One side plate of a robot's upper arm takes the shoulder servo's torque and holds the elbow servo's output. Measured from the shoulder axis on the plate's inner face, with x toward the elbow and z forward, a 21 mm round horn lies on that face at x 0 and another at x 99; each has a central ring 8.2 in diameter and 0.8 high, an M3 centre screw to be driven from outside, and two 2 mm dowels standing out 3 mm, at (5.7, ±5.7) and at (99 ± 5.7, ±5.7) with like signs, whose pitch varies by 0.07. Horn screws of 2.2 mm come at (0, ±8) and (99 ± 8, 0); a cross brace has two tabs, 3.4 x 20.5, at x 33.1 and 42.3, z 2.7, with a 2.9 mm screw between them. The arm leans 53° forward over a deck 15 mm below the shoulder, stall torque is 1.08 N m, and the yearly need is 100, for classrooms.

Torque enters through the dowels and leaves as bending in the plate's own plane. A flat 5 mm PLA print, laid on its outer face, puts that bending along the layers and opens all blind seats upward.

For each horn, one dowel gets a reamed hole and the other a slot of 3 x 2.2 mm that points at it. The slot gives 0.5 mm either way for the pitch, while its flanks still carry torque. At the shoulder that is 1.08 / 0.0113 = 95 N. A relief of 8.8 mm keeps the horn's ring from fighting the dowels, and an 8.4 mm hole lets the driver in.

In bending, the weakest section is at the brace's slots, where strips about 3.75 and 3.6 mm wide remain, 25 mm apart. At stall the narrower one sees 1080 / 25 / 18 = 2.4 MPa, so three large holes can save plastic elsewhere. The weakest spot is the 1.07 mm wall that the 21 mm hole leaves beside the shoulder's reamed hole. If the dowel's 95 N had to shear only that thickness on two planes 3 mm deep, it would make 95 / (2 x 1.07 x 3) = 15 MPa, about half of the 30 MPa or so that solid printed PLA bears, so the wall holds.

The forward toe reaches 19.5 mm from the shoulder and clears the deck, which has a 0.8 mm recess there, by 1.1 mm at full lean.

CAD program (CadQuery, mm):

```python
"""Driven plate. Origin: on the shoulder axis, 30 mm inward of the plate's inner face, which lies at y = -30; the outer face is toward -y."""

from math import atan2, cos, degrees, radians, sin
import cadquery as cq

UPPER_LENGTH = 99                # shoulder to elbow
FIT = 0.2                        # play a side between printed pieces
BIG_CLEAR = 3.2
SMALL_CLEAR = 2.5
DOWEL_D = 2
DOWEL_DEPTH = 3.6
DOWEL_SLOT = (3, 2.2)                    # one dowel of each pair stands in a blind slot of this length and width, so that any horn fits
RELIEF_D, RELIEF_H = 8.8, 1.2            # the dowels alone locate a horn: its raised ring stands clear in the link
HORN_SCREW_R = 8
PLATE_T = 5
DRIVEN_Y = -30
PLATE_REAR, PLATE_TOP_AT, PLATE_TOP_R = -11.5, (103.5, 0.7), 12.2
PLATE_TOE, PLATE_HEEL = (1.5, 19.5), [(-5.5, 7), (-6.3, -4.5), (4, PLATE_REAR)]
PLATE_HOLES = [(18, 3.3, 21), (55.5, 1.7, 14.5), (76.3, 1, 15.5)]
ACCESS_D = 8.4
TAB_T = 3.4
TAB_L = 20.5
TAB_PITCH = 9.2
BRACE_AT = (37.7, 2.7)


def polar(r, angle):
    return r * cos(radians(angle)), r * sin(radians(angle))


def row(count, pitch):
    return [(k - (count - 1) / 2) * pitch for k in range(count)]


def dowel_seats(plate, slot, hole):
    """The hole locates a horn. The slot points at the hole: its length takes up the dowels' pitch, and its flanks take the torque."""
    angle = degrees(atan2(hole[1] - slot[1], hole[0] - slot[0]))
    return (
        plate
        .pushPoints([hole]).circle(DOWEL_D / 2)
        .pushPoints([slot]).slot2D(*DOWEL_SLOT, angle)
        .cutBlind(DOWEL_DEPTH)
    )


TABLE_DOWELS = [polar(HORN_SCREW_R, angle) for angle in (45, 225)]   # each pair: the one in the slot, then the one in the hole
SHOULDER_HORN_SCREWS = [(0, z) for z in row(2, 2 * HORN_SCREW_R)]
ELBOW_HORN_SCREWS = [(UPPER_LENGTH + x, 0) for x in row(2, 2 * HORN_SCREW_R)]
PLATE_DOWELS = [polar(HORN_SCREW_R, angle) for angle in (-45, 45)] + [(UPPER_LENGTH + x, z) for x, z in TABLE_DOWELS]
PLATE_PIVOTS = [(0, 0), (UPPER_LENGTH, 0)]


def plate_outline():
    start, middle, end = [
        (PLATE_TOP_AT[0] + x, PLATE_TOP_AT[1] + z)
        for x, z in (polar(PLATE_TOP_R, angle) for angle in (-90, -2, 86))
    ]
    return (
        cq.Workplane("XZ", origin=(0, DRIVEN_Y, 0))
        .moveTo(*start)
        .threePointArc(middle, end)
        .lineTo(*PLATE_TOE)
        .lineTo(*PLATE_HEEL[0])
        .threePointArc(*PLATE_HEEL[1:])
        .close()
    )


# The plate with its lightening holes, all chamfered on the outer face
plate = plate_outline()
for x, z, d in PLATE_HOLES:
    plate = plate.moveTo(x, z).circle(d / 2)
plate = plate.extrude(PLATE_T).faces("<Y").edges().chamfer(0.4)

# The brace's two tab slots and its screw hole
plate = (
    plate
    .pushPoints([(BRACE_AT[0] + d, BRACE_AT[1]) for d in row(2, TAB_PITCH)])
    .rect(TAB_T + 2 * FIT, TAB_L + 2 * FIT)
    .pushPoints([BRACE_AT]).circle(BIG_CLEAR / 2)
    .cutBlind(PLATE_T)
)

# Each horn's two screws flank the access hole to its centre screw
plate = (
    plate
    .pushPoints(PLATE_PIVOTS).circle(ACCESS_D / 2)
    .pushPoints(SHOULDER_HORN_SCREWS + ELBOW_HORN_SCREWS).circle(SMALL_CLEAR / 2)
    .cutBlind(PLATE_T)
)

# A relief for each horn's ring, and a hole and a slot for its dowels
plate = plate.pushPoints(PLATE_PIVOTS).circle(RELIEF_D / 2).cutBlind(RELIEF_H)
plate = dowel_seats(plate, *PLATE_DOWELS[:2])
plate = dowel_seats(plate, *PLATE_DOWELS[2:])

result = plate
```
